We need a seal between the back of a steel box and the flat face of busbar trunking, to IP55. The box is clamped on by hand, so the seal mustn't push back with more than about 200 N.

Take the centre of the box's window as datum. The window is 48 wide and 206 high. The trunking's face is 240 high; its outlet, 39 x 205, is centred in that height and lies 4 to the right of the datum. Plastic bosses stand between the faces as far as 21.3 to the left, and a pin's collar of 25.4 diameter is centred 69 left and 65 up. Hard stops set the faces 8 mm apart; the sheet back may bow by another 1 mm. The seal stays on the box when the unit is taken off and refitted. Quantity: 2,000 a year.

An uneven gap of 8 to 9 mm calls for something soft and thick. I choose closed-cell EPDM foam, 12 mm thick: it is squeezed 33% at the stops and still 25% where the back has bowed.

The ring is 76 x 234 mm outside with a 10 mm band, so its inside is 56 x 214. That leaves 4 mm round the window for placing it by hand, and clears the bosses by 6.7 mm. The outer edge stays 18 mm from the pin's collar. The band also lies wholly on the trunking's face, outside the outlet.

Its area is 5,800 mm². At about 20 kPa, the foam's pressure at 25%, it pushes back with 116 N, and in proportion with about 155 N at the stops. A wider band would only add to that.

It is cut in one piece with a steel-rule die, so there is no joint to leak, and a self-adhesive back holds it on the box.

CAD program (OpenSCAD, mm):

```openscad
// Outlet gasket.

$fn = 96;

SEAL_W = 10;
OUTLET_W = 48;
OUTLET_H = 206;
OUTLET_SEAL = 12;

eps = 0.01;

module rounded_rectangle(width, height, r) {
    offset(r = r)
        square([width - 2 * r, height - 2 * r], center = true);
}

// Soft closed-cell EPDM foam (ASTM D1056 2A1, about 20 kPa at 25%), drawn at its free thickness
module gasket(width, height, band, t, holes = []) {
    difference() {
        linear_extrude(height = t)
            rounded_rectangle(width, height, 8);
        translate([0, 0, -eps])
            linear_extrude(height = t + 2 * eps) {
                rounded_rectangle(width - 2 * band, height - 2 * band, 3);
                for (at = holes)
                    translate(at)
                        circle(d = 12.4);  // for washers that stop the squeeze in other gaskets; this one has no holes
            }
    }
}

margin = 2 * (SEAL_W + 4);

gasket(OUTLET_W + margin, OUTLET_H + margin, SEAL_W, OUTLET_SEAL);
```
